A turntable's pickup arm stands on one round pillar, which the owner slides up or down to suit the cartridge and then locks. This piece holds the pillar on its mounting plate.

Datum: pillar axis and the plate's top face.

- Pillar: 13.95 mm in diameter, vertical. It must slide smoothly and lock at any height with a small hex key from the side.
- Plate: 6 mm acrylic, with a 15 mm hole for the pillar and three 3.4 mm holes at 18.5 mm radius, at 60°, 180° and 300°. M3 cap screws, with 5.5 mm heads, go through them.
- A cable hole begins 24 mm from the axis; don't cover it.
- At its lowest, the arm's frame comes down to 11 mm above the plate.
- Load: arm and frame, about 0.35 kg, and light finger pushes on the controls.
- Make 400 a year. It is visible.

The pillar needs a close bore, square to a broad flange, so the piece is turned from aluminium 6061 with the bore reamed. The screw holes are drilled in a jig, and it is anodised black.

The flange is 46 mm across and 5 mm thick. It spreads the screws' load on the acrylic, gives the 5.5 mm heads full support, and ends 1 mm short of the cable hole. A 22 mm collar lengthens the bore to 10 mm, which is 1 mm under the frame at its lowest.

The bore is 14 mm, so the pillar has 0.05 mm of play and slides freely. One M3 set screw, 7.5 mm up, presses it against the opposite wall. The collar's 4 mm wall gives that screw eight turns of thread. It sits at 0°, midway between two flange screws, so the hex key passes between their heads.

The model, in CadQuery:

```python
"""Arm base."""

import cadquery as cq

M3_HOLE = 3.4  # clearance, ISO 273
BASE_D = 46
BASE_T = 5
BASE_H = 10
BASE_SCREW_R = 18.5
BASE_SCREW_Z = 7.5
COLLAR_D = 22
BASE_HOLES = (60, 180, 300)
BASE_BORE = 14


def cross_hole(z, radius):
    """An M3 set screw's hole from +x, threaded from the radius to the axis."""
    return cq.Workplane("YZ", origin=(0, 0, z)).circle(3 / 2).extrude(radius + 1)


base = (
    cq.Workplane("XY")
    .circle(BASE_D / 2)
    .extrude(BASE_T)
    .faces(">Z")
    .edges()
    .chamfer(0.4)
)
collar = cq.Workplane("XY").circle(COLLAR_D / 2).extrude(BASE_H)
bore = cq.Workplane("XY").circle(BASE_BORE / 2).extrude(BASE_H)
base = base.union(collar).cut(bore).faces(">Z").edges().chamfer(0.4)

screw_holes = (
    cq.Workplane("XY")
    .polarArray(BASE_SCREW_R, BASE_HOLES[0], 360, len(BASE_HOLES))
    .circle(M3_HOLE / 2)
    .extrude(BASE_T)
)
base = base.cut(screw_holes).cut(cross_hole(BASE_SCREW_Z, COLLAR_D / 2))

result = base
```
